- Joins a robotic hand's thumb to its palm and lets the user swing the thumb by hand to 0, 50 or 90°.
- Datum: the axis of a 3 mm swing pin. Z runs along it, X outward, Y toward the back of the hand.
- In the palm it has a round room of 11.4 mm radius, from Z = 5.2 to 31.4.
- The thumb's 3 mm knuckle pin is at X = 44.5, Y = -16.6, Z = 37. The thumb leaves there at 28° to the X-Y plane, on a fork with a 7.6 mm gap.
- A sprung tooth, 6.6 mm long with a 1.5 mm nose radius, presses from the back at Z = 21 with 37 N, and 68 N at a click. The hold must reach about 0.45 N m.
- Stops in the palm: a ramp of 14° when open; when across, a shelf whose face lies at X = 0, behind the pin and beyond Z = 25.
- A 0.6 mm line arrives at Z = 29 with up to 44 N. It must not swing the thumb.
- A 1 mm elastic cord is anchored in the back.
- Yearly need: 50.

To fill its room at every setting, the part ends in a ball of 11 mm radius round the swing pin. From there it grows into a mound that carries the thumb's knuckle.

Three notches, 0.9 mm deep, take the tooth. With 55° flanks and friction of 0.25 they hold 37 N × tan 49° × 10.5 mm = 0.45 N m.

The line enters beside the pin and turns on a small round, so it pulls at most about 2.3 mm from the axis. That is 44 × 2.3 = 0.1 N m, well under the hold.

The mound's sloping back rests on the ramp. Beyond the notches most of the ball is cut away, which leaves a flat for the shelf.

The knuckle is a 7 mm tongue with a line groove. The elastic has a groove with a knot pocket 30 mm back.

I print it in PETG, standing on the ball's flat end, so the swing bore and notches are upright and come out true.

The part in build123d (millimetres):

```python
"""Thumb base."""

from collections import namedtuple
from functools import cache
from math import asin, atan2, cos, degrees, radians, sin, tan
from build123d import *

LOW = (Align.CENTER, Align.CENTER, Align.MIN)
HIGH = (Align.CENTER, Align.CENTER, Align.MAX)
ACROSS = Rot(90, 0, 0)
FAR = 150  # reach of a cutting body
LAYER = 0.2
LEAD_IN = 0.4
Hinge = namedtuple("Hinge", "ball side pin lip sweep elastic")
THICK_PIN, THIN_PIN = 3, 1.75  # nylon filament, measured and taken only within 0.02 of these sizes
CHEEK_BORE = {THICK_PIN: 2.95, THIN_PIN: 1.8}  # reamed, it grips the thick pin; drilled, it lets the thin one slide in, which its heads then hold
JOINT_PIN_LENGTH = 15.4
PIN_HEAD_D, PIN_HEAD_LAND = 2.6, 0.2  # both ends of a joint pin are melted into countersinks, below the cheeks' faces
THUMB_KNUCKLE = Hinge(6.2, 3.7, THICK_PIN, 8.8, 60, 5.8)
THUMB_END = Hinge(6, 3.4, THIN_PIN, 8.2, 80, 7.6)
TONGUE = 7
SIDE_PLAY, SOCKET_PLAY, PIN_PLAY = 0.3, 0.35, 0.25
CHEEK_PROUD, CHEEK_GAP = 0.2, 1.1
SEAM = 0.9  # the butt faces touch only behind the tongue
UNDERCUT = 38  # slope under a knuckle, so that it prints without support
LINE_BORE = 1.8
LINE_GROOVE_DEPTH = 0.8
LIP_R, LIP_WIDTH = 1.2, 2
ELASTIC_GROOVE = 1.4
KNOT_POCKET = 3.8
KNOT_DEPTH = 3.4
BASE_KNOT = 30
Section = namedtuple("Section", "width top back crown bevel")
Digit = namedtuple("Digit", "inner middle tip rest bend root joint neck")
THUMB = Digit(38.5, 0, 0, 0, 0, Section(18, 11, 9, 6, 2), Section(17, 6.4, 9, 5, 2), None)
SWING_OPEN = 12
SWING_RANGE = 90
THUMB_REACH, THUMB_OFFSET, THUMB_HEIGHT, THUMB_RISE = 47, 7, 37, 28
BALL_R = 11
BASE_FROM = 5.6
BASE_TO = 31
Mound = namedtuple("Mound", "x foot crest face heel_width heel crown_width crown under bevel")
MOUND = [Mound(0, 4, 32, BALL_R, 7, 12.5, 9, 9.6, 0.6, 0.6),
         Mound(4, 4, 32.2, 11.2, 7, 12.5, 9.1, 10, 0.6, 0.6),
         Mound(8, 4, 33.6, 12.5, 7, 12.5, 9.7, 11, 0.8, 1),
         Mound(12, 4, 36.2, 14.6, 7.2, 12.5, 10.4, 12, 1.2, 2.2),
         Mound(17, 5.4, 39, 17.4, 7.2, 12.5, 11, 13, 2, 3.8),
         Mound(23, 9.4, 41.6, 20.2, 6.8, 11.5, 11, 13, 3, 4.8),
         Mound(30, 14.6, 44, 22.5, 5.8, 9.5, 10.6, 11.5, 4.4, 4.8),
         Mound(37, 19.8, 46.4, 24.2, 4.8, 7.5, 9.8, 9, 5.6, 4),
         Mound(45, 25.6, 49.4, 25.9, 4, 5.8, 9.2, 7, 6.6, 3.2),
         Mound(54, 32.2, 53, 27.8, 3.6, 5, 9.2, 6.8, 6.8, 2.6)]
BACK_FLARE = 7  # the base's back falls away from the link's
REST_DEPTH = 3.5
REST_SLOPE = 14
BALL_SWEEP, STOP_FROM = 194, 24.6  # beyond its notches the ball keeps only its upper quarter, whose flat is the closed stop
SHOULDER = 6.8  # the mound's crest is flat this far from the pin, and passes the pin's seat
SWING_LIP = (1.5, -3.5)  # the line turns on a round beside the pin, on its palm side: its pull hardly swings the thumb
SWING_BEND = (9, -4.4)  # its bore runs level this far, under the flat of the crest
DETENTS, NOTCH_DEPTH, NOTCH_FLANK = (0, 50, SWING_RANGE), 0.9, 55  # open, facing the index finger, across the palm
THUMB_LINE_Y = 29
THUMB_SEAT = Rot(0, 0, -SWING_OPEN) * Pos(THUMB_REACH, -THUMB_OFFSET, THUMB_HEIGHT) * Rot(0, -THUMB_RISE, 0)


def at(frame, x=0, y=0, z=0):
    return (frame * Pos(x, y, z)).position


def flexed(angle):
    return Rot(0, -angle, 0)


def lip_angle(hinge):
    return radians(hinge.sweep / 2) + asin(LIP_R / hinge.lip)


def mouth(seat, hinge, way, below=LIP_R + LINE_BORE / 2):
    """Under the lip of the link that lies toward the tip (way 1) or the wrist (way -1)."""
    return at(seat, way * hinge.lip * sin(lip_angle(hinge)), 0, hinge.lip * cos(lip_angle(hinge)) - below)


def base_back():
    """The back of the thumb base, from the seam toward the wrist."""
    return THUMB_SEAT * Pos(1, 0, -THUMB.root.back) * flexed(BACK_FLARE)


def base_groove():
    """The elastic's groove in the thumb base, with its floor half a knot's pocket above Z = 0. That floor runs in line
    with the inner link's, so the taut cord stays down at the knuckle and the knuckle closes first"""
    fall = degrees(atan2(THUMB_END.elastic - THUMB_KNUCKLE.elastic, THUMB.inner))
    return THUMB_SEAT * Pos(Z=-THUMB_KNUCKLE.elastic) * flexed(-fall) * Pos(Z=-KNOT_DEPTH / 2)


@cache
def spindle(hinge, width, play=0):
    half = width / 2 + CHEEK_PROUD
    with BuildPart() as part:
        with BuildSketch():
            with BuildLine():
                ThreePointArc((hinge.side + play, -half), (hinge.ball + play, 0), (hinge.side + play, half))
                Polyline((hinge.side + play, half), (0, half), (0, -half), (hinge.side + play, -half))
            make_face()
        revolve(axis=Axis.Y)
    return part.part


@cache
def hinge_relief(hinge, width, way, fork):
    """What a link gives up at a hinge: all beyond its V face and butt face, and the socket of the other link's knuckle."""
    reach = FAR / 4
    with BuildPart() as socket:
        add(spindle(hinge, width, SOCKET_PLAY))
        if fork:
            Box(FAR, TONGUE + 2 * SIDE_PLAY, FAR, mode=Mode.INTERSECT)
        else:
            Cylinder(hinge.side + CHEEK_GAP, FAR, rotation=(90, 0, 0))
            Box(FAR, TONGUE, FAR, mode=Mode.SUBTRACT)
    with BuildPart() as part:
        with BuildSketch(Plane.XZ):
            corners = [(0, 0), (way * reach * tan(radians(hinge.sweep / 2)), reach), (-way * reach, reach), (-way * reach, -reach), (0, -reach)]
            Polygon(*corners[::way], align=None)
        extrude(amount=FAR / 2, both=True)
        if fork:
            with Locations(*[(0, side * (reach + TONGUE / 2 + SIDE_PLAY), 0) for side in (-1, 1)]):
                Box(2 * SEAM, 2 * reach, reach, align=HIGH)
        add(socket.part)
    return part.part


@cache
def knuckle(hinge, width, way, fork):
    """The two cheeks of a fork, or a tongue with its groove for the line. A cheek stands on a chin, so its eye keeps its wall all round."""
    slope, run = radians(UNDERCUT), 20
    foot = -(hinge.side - LAYER / 2 + SEAM * sin(slope)) / cos(slope) if fork else -hinge.ball
    with BuildPart() as part:
        add(spindle(hinge, width))
        if fork:
            with BuildSketch(Plane.XZ):
                corners = [(0, 0), (way * foot * tan(slope), foot), (way * SEAM, foot), (way * SEAM, 0)]
                Polygon(*corners[::way], align=None)
            extrude(amount=width / 2 + CHEEK_PROUD, both=True)
            Box(FAR, TONGUE + 2 * SIDE_PLAY, FAR, mode=Mode.SUBTRACT)
        else:
            Box(FAR, TONGUE, FAR, mode=Mode.INTERSECT)
            Torus(hinge.ball - LINE_GROOVE_DEPTH + LINE_BORE / 2, LINE_BORE / 2, rotation=(90, 0, -50), mode=Mode.SUBTRACT)
        with BuildSketch(Plane.XZ):
            corners = [(way * SEAM, foot), (way * (SEAM - run), foot + run * tan(slope)), (-way * run, -run), (way * SEAM, -run)]
            Polygon(*corners[::way], align=None)
        extrude(amount=FAR / 2, both=True, mode=Mode.SUBTRACT)
    return part.part


@cache
def pin_bore(d, length):
    """A bore along Y with a lead-in at each end."""
    r, half = d / 2, length / 2
    with BuildPart() as part:
        with BuildSketch():
            Polygon((0, -half - 0.1), (r + LEAD_IN + 0.1, -half - 0.1), (r, LEAD_IN - half), (r, half - LEAD_IN), (r + LEAD_IN + 0.1, half + 0.1), (0, half + 0.1), align=None)
        revolve(axis=Axis.Y)
    return part.part


@cache
def headed_pin(length):
    """A thin pin along Z with a countersunk head at each end. Drawn longer than the joint pin, it cuts the seats of the heads."""
    shank, head, rim = THIN_PIN / 2, PIN_HEAD_D / 2, JOINT_PIN_LENGTH / 2 - PIN_HEAD_LAND
    half = [(shank, rim - head + shank), (head, rim), (head, length / 2), (0, length / 2)]
    with BuildPart() as part:
        with BuildSketch(Plane.XZ):
            Polygon(*[(r, -z) for r, z in half[::-1]], *half, align=None)
        revolve(axis=Axis.Z)
    return part.part


@cache
def lip_slot(hinge, way):
    """Opens the bore's mouth toward the palm side, and leaves a round for the line to turn on."""
    centre, foot, half = mouth(Location(), hinge, way, 0), mouth(Location(), hinge, way), radians(hinge.sweep / 2)
    outside = (centre.X - way * (LIP_R + 0.5) * cos(half), centre.Z + (LIP_R + 0.5) * sin(half))
    with BuildPart() as part:
        with BuildSketch(Plane.XZ):
            Polygon(*[(0, 0), (foot.X, foot.Z - 0.3), (centre.X, centre.Z), outside][::way], align=None)
            Circle(hinge.ball - LINE_GROOVE_DEPTH - 0.1, mode=Mode.SUBTRACT)
            with Locations((centre.X, centre.Z)):
                Circle(LIP_R + 0.1, mode=Mode.SUBTRACT)
        extrude(amount=LIP_WIDTH / 2, both=True)
    return part.part


def add_hinge(seat, hinge, width, way, fork):
    add(seat * hinge_relief(hinge, width, way, fork), mode=Mode.SUBTRACT)
    add(seat * knuckle(hinge, width, way, fork))
    add(seat * lip_slot(hinge, way), mode=Mode.SUBTRACT)
    if fork:
        inside, outside = TONGUE / 2 + SIDE_PLAY, width / 2 + CHEEK_PROUD
        add([seat * Pos(Y=side * (inside + outside) / 2) * pin_bore(CHEEK_BORE[hinge.pin], outside - inside) for side in (-1, 1)], mode=Mode.SUBTRACT)
        if hinge.pin == THIN_PIN:
            add(seat * ACROSS * headed_pin(2 * outside + 1), mode=Mode.SUBTRACT)
    else:
        add(seat * pin_bore(hinge.pin + PIN_PLAY, TONGUE), mode=Mode.SUBTRACT)


def line_bore(start, end, before=2.5, after=2.5):
    way = (end - start).normalized()
    with BuildPart() as part:
        with BuildSketch(Plane(start - way * before, z_dir=way)):
            Circle(LINE_BORE / 2)
        extrude(amount=(end - start).length + before + after)
    return part.part


def elastic_way(start, end, knot=False, below=4):
    """A groove along X in a back that lies on Z = 0. Each end is a place and a depth; the knot's pocket is at the second."""
    near, far = sorted((start, end))
    with BuildPart() as part:
        with BuildSketch(Plane.XZ):
            Polygon((near[0], -below), (far[0], -below), far, near, align=None)
        extrude(amount=ELASTIC_GROOVE / 2, both=True)
        if knot:
            with Locations((end[0], 0, -below)):
                Cylinder(KNOT_POCKET / 2, max(KNOT_DEPTH, end[1]) + below, align=LOW)
    return part.part


def beside_swing_pin(gap):
    """A place between the swing pin and the round that the line turns on, `gap` off the round."""
    return Vector(SWING_LIP[0] + 0.5, SWING_LIP[1] + LIP_R + gap, THUMB_LINE_Y)


def mound_curves(row, grow=0):
    """The heel, the face and the crown of one section, as (Y, Z): from the foot round the palm side to the crest."""
    face, foot, crest = -row.face - grow, row.foot - grow, row.crest + grow
    heel, crown, apex = row.foot + row.heel, row.crest - row.crown, row.crown_width - row.face
    Bezier((face + row.heel_width, foot), (face + 0.4 * row.heel_width, foot + 0.38 * row.heel), (face, heel - 0.4 * row.heel), (face, heel))
    Line((face, heel), (face, crown))
    Bezier((face, crown), (face, crest - 0.45 * row.crown), (apex - 0.5 * row.crown_width, crest), (apex, crest))
    return (face + row.heel_width, foot), (apex, crest)


def mound_section(row):
    under = REST_DEPTH - row.x * tan(radians(REST_SLOPE))
    with BuildSketch(Plane.YZ.offset(row.x)) as sketch:
        with BuildLine():
            start, (apex, crest) = mound_curves(row)
            Bezier((apex, crest), ((apex + under) / 2, crest), (under, crest - 0.45 * row.under), (under, crest - row.under))
            Polyline((under, crest - row.under), (under, row.foot + row.bevel), (under - row.bevel, row.foot), start)
        make_face()
    return sketch.sketch


def ball_section(grow=0):
    """Half of the ball, in the plane of the mound's first section."""
    with BuildSketch(Plane.YZ) as sketch:
        with BuildLine():
            start, end = mound_curves(MOUND[0], grow)
            Polyline(end, (0, end[1]), (0, start[1]), start)
        make_face()
    return sketch.sketch


inner, wall, bend = (Align.MAX, Align.MAX, Align.MIN), SWING_LIP[0] - LIP_R, Vector(*SWING_BEND, THUMB_LINE_Y)
with BuildPart() as part:
    loft([mound_section(row) for row in MOUND])
    split(bisect_by=Plane(base_back()), keep=Keep.TOP)
    revolve(ball_section(), -Axis.Z, BALL_SWEEP)
    with BuildSketch(Plane.XY.offset(STOP_FROM)):
        Polygon((-FAR, 0), (0, 0), (0, REST_DEPTH), (BALL_R, REST_DEPTH - BALL_R * tan(radians(REST_SLOPE)) + LAYER), (BALL_R, FAR), (-FAR, FAR), align=None)
        Circle(REST_DEPTH + LAYER / 2, mode=Mode.SUBTRACT)
    extrude(amount=FAR, mode=Mode.SUBTRACT)
    split(bisect_by=Plane.XY.offset(BASE_FROM), keep=Keep.TOP)
    with BuildSketch(Plane.XZ):
        Polygon((-FAR, BASE_TO), (SHOULDER, BASE_TO), (SHOULDER + FAR, BASE_TO + FAR), (-FAR, BASE_TO + FAR), align=None)
    extrude(amount=FAR, both=True, mode=Mode.SUBTRACT)
    with Locations((wall, 0, THUMB_LINE_Y - LINE_BORE / 2)):  # the line passes the ball's end
        Box(FAR, FAR, FAR, align=inner, mode=Mode.SUBTRACT)
    with BuildSketch(Plane.XY.offset(THUMB_LINE_Y - LINE_BORE / 2)):
        Polygon((0, SWING_LIP[1]), SWING_LIP, (SWING_LIP[0], 0), (0, 0), align=None)
        with Locations(SWING_LIP):
            Circle(LIP_R - 0.05, mode=Mode.SUBTRACT)
    extrude(amount=LINE_BORE + LAYER, mode=Mode.SUBTRACT)
    with BuildSketch():
        with Locations(*[Rot(0, 0, 90 + swing) * Pos(BALL_R - NOTCH_DEPTH, 0) for swing in DETENTS]):
            Polygon((0, 0), *[(2 * NOTCH_DEPTH, side * 2 * NOTCH_DEPTH * tan(radians(NOTCH_FLANK))) for side in (-1, 1)], align=None)
    extrude(amount=STOP_FROM, mode=Mode.SUBTRACT)
    add(Pos(Z=(BASE_FROM + BASE_TO) / 2) * Rot(90, 0, 0) * pin_bore(THICK_PIN + PIN_PLAY, BASE_TO - BASE_FROM), mode=Mode.SUBTRACT)
    add_hinge(THUMB_SEAT, THUMB_KNUCKLE, THUMB.root.width, -1, False)
    add([line_bore(beside_swing_pin(LINE_BORE / 2 - 0.1), bend, 0.7, 0), line_bore(bend, mouth(THUMB_SEAT, THUMB_KNUCKLE, -1), 0, 1.5)], mode=Mode.SUBTRACT)
    with Locations(bend):
        Sphere(LINE_BORE / 2 + LAYER, mode=Mode.SUBTRACT)
    add(base_groove() * elastic_way((3, KNOT_DEPTH / 2), (-BASE_KNOT, KNOT_DEPTH / 2), knot=True, below=THUMB.root.back), mode=Mode.SUBTRACT)

result = part.part
```
